- Needed: 4,000 a year, one design for both legs.
- Job: hinges a soft thigh cuff to the tip of a rigid strut, and is sewn to the cuff.
- Datum: the hinge pin's axis, side to side; y toward the thigh, z up.
- Pin: 3 mm, with a head at one end and a clip at the other, 43.6 mm apart.
- Strut tip: 33 mm wide and 9 mm thick at the pin; it runs on 39 mm below the pin, and upward out of the cuff.
- The cuff tilts 15° each way on the strut and must stop there.
- The cuff's front is faced with 50 mm webbing, which lies at y = 19.1.
- The strut draws the cuff forward with 12 N at each stride; 50 N in any direction at worst.
- Sweat, and knocks against furniture.

Needles, sweat and knocks ask for a tough plastic rather than a stiff one, so I mould the carrier in unfilled PA6, parted at its back.

It is a shallow tray, 44 mm wide and 84 mm high, with a 2 mm floor. Its sides rise into two cheeks that hold the pin. At 50 N each cheek's hole sees 25 / (3 x 2.3), under 4 MPa, so plain nylon will do. The holes are drilled, because they lie across the mould's pull. Short ribs beside the pin keep the strut centred.

The strut itself ends the tilt. One way its tip meets a cross rib 33 mm below the pin; the other way it meets the tray's upper edge.

Flat wings widen the back to 60 mm. They carry 24 moulded stitch holes of 1.5 mm in two columns, clear of the cheeks, so the sewing machine can reach them. Their pitch is 3 mm, which puts the end holes 22.5 mm above and below the pin. The webbing, which is centred on the pin, ends at 25 mm; at a pitch of 4 mm the four end holes would lie at 27.5 mm and miss it. Gussets tie the cheeks to the wings beside the pin.

The part in CadQuery (millimetres):

```python
"""Cuff carrier."""

import cadquery as cq

DRAFT = 1.5
FINE_DRAFT = 0.6
STRUT_W = 33  # the strut's width at the pin
CUFF_PIN_D = 3
CARRIER_W, CARRIER_H, TRAY_W, WING_H, CARRIER_BACK, CARRIER_T, CARRIER_RIM = 60, 84, 44, 62, 19.1, 2, 2.5
LEDGE_W, LEDGE_H = 2, 0.6  # the step inside its rim
TIP_STOP_Y, TIP_STOP_Z = 12.8, -33  # the rib that the strut's tip meets
STITCH_X, STITCH_Z, STITCH_PITCH, STITCH_COUNT, STITCH_D = 25.5, 7.5, 3, 6, 1.5  # the end holes stay within the 50 mm webbing

x, z, wing, tip = TRAY_W / 2, CARRIER_H / 2, CARRIER_W / 2, WING_H / 2
floor, grip = CARRIER_BACK - CARRIER_T, STRUT_W / 2 + 0.25
root = floor + 1  # features start inside the back plate
base = cq.Workplane("XZ", origin=(0, root, 0))


def tray(grow):
    """The tray's outline, grown all round."""
    return cq.Sketch().rect(TRAY_W + 2 * grow, CARRIER_H + 2 * grow).vertices().fillet(7 + grow)


def ribs(x0, x1, h):
    """Four upright ribs from x0 to x1, at h either side of the pin."""
    return base.rarray(x0 + x1, 2 * h, 2, 2).slot2D(x1 - x0 + 1.7, 1.7).extrude(root + 2, taper=FINE_DRAFT)


carrier = base.placeSketch(tray(-0.1)).extrude(root + 6, taper=FINE_DRAFT)
carrier = carrier.cut(base.placeSketch(tray(-CARRIER_RIM - 0.3)).extrude(root + 7, taper=-FINE_DRAFT))
carrier = carrier.union(ribs(grip + 0.8, x - 1.2, 2.9))  # they centre the strut

# the cheeks rise to the pin
low = floor - 1
ridge = [(low + 3, z + 3), (low, z + 3), (low, z - 9), (-4.5, 6)]
ridge += [(y, -h) for y, h in ridge[::-1]]
cheek = cq.Sketch().polygon(ridge + ridge[:1]).vertices("not (>Y or <Y)").fillet(6)
carrier = carrier.intersect(cq.Workplane("YZ").placeSketch(cheek).extrude(wing, both=True))

# back plate with its wings
half = [(x, -z), (x, 8.5 - z), (wing, 2 - tip), (wing, tip - 2), (x, z - 8.5), (x, z)]
outline = half + [(-a, -b) for a, b in half]
plate = (
    cq.Sketch()
    .polygon(outline + outline[:1])
    .vertices("not (>X or <X or >Y or <Y)")
    .fillet(0.5)
    .reset()
    .vertices(">X or <X")
    .fillet(3)
    .reset()
    .vertices(">Y or <Y")
    .fillet(7)
    .reset()
)
carrier = carrier.union(
    cq.Workplane("XZ", origin=(0, CARRIER_BACK, 0)).placeSketch(plate).extrude(CARRIER_T, taper=DRAFT)
)

ledge = base.placeSketch(tray(-1)).extrude(1 + LEDGE_H)
ledge = ledge.cut(base.placeSketch(tray(-CARRIER_RIM - LEDGE_W)).extrude(1 + LEDGE_H, taper=-DRAFT))
carrier = carrier.union(ledge)

carrier = carrier.union(
    base.pushPoints([(0, TIP_STOP_Z)]).slot2D(20 + 1.6, 1.6).extrude(root - TIP_STOP_Y, taper=FINE_DRAFT)
)

# gussets beside the pin's ends
ramp = (
    cq.Workplane("XY")
    .polyline([(x - 1, floor + 1), (wing - 0.5, floor + 1), (wing - 0.5, floor - 3), (x - 1, 2)])
    .close()
    .extrude(8, both=True)
    .mirror("YZ", union=True)
)
carrier = carrier.union(ribs(x - 1, wing - 1.6, 4.3).intersect(ramp))

stitches = [(a * STITCH_X, b * (STITCH_Z + k * STITCH_PITCH)) for a in (1, -1) for b in (1, -1) for k in range(STITCH_COUNT)]
carrier = carrier.cut(
    cq.Workplane("XZ", origin=(0, CARRIER_BACK + 1, 0))
    .pushPoints(stitches)
    .circle(STITCH_D / 2)
    .extrude(CARRIER_T + 2)
)

carrier = carrier.cut(cq.Workplane("YZ").circle((CUFF_PIN_D + 0.05) / 2).extrude(CARRIER_W, both=True))

result = carrier
```
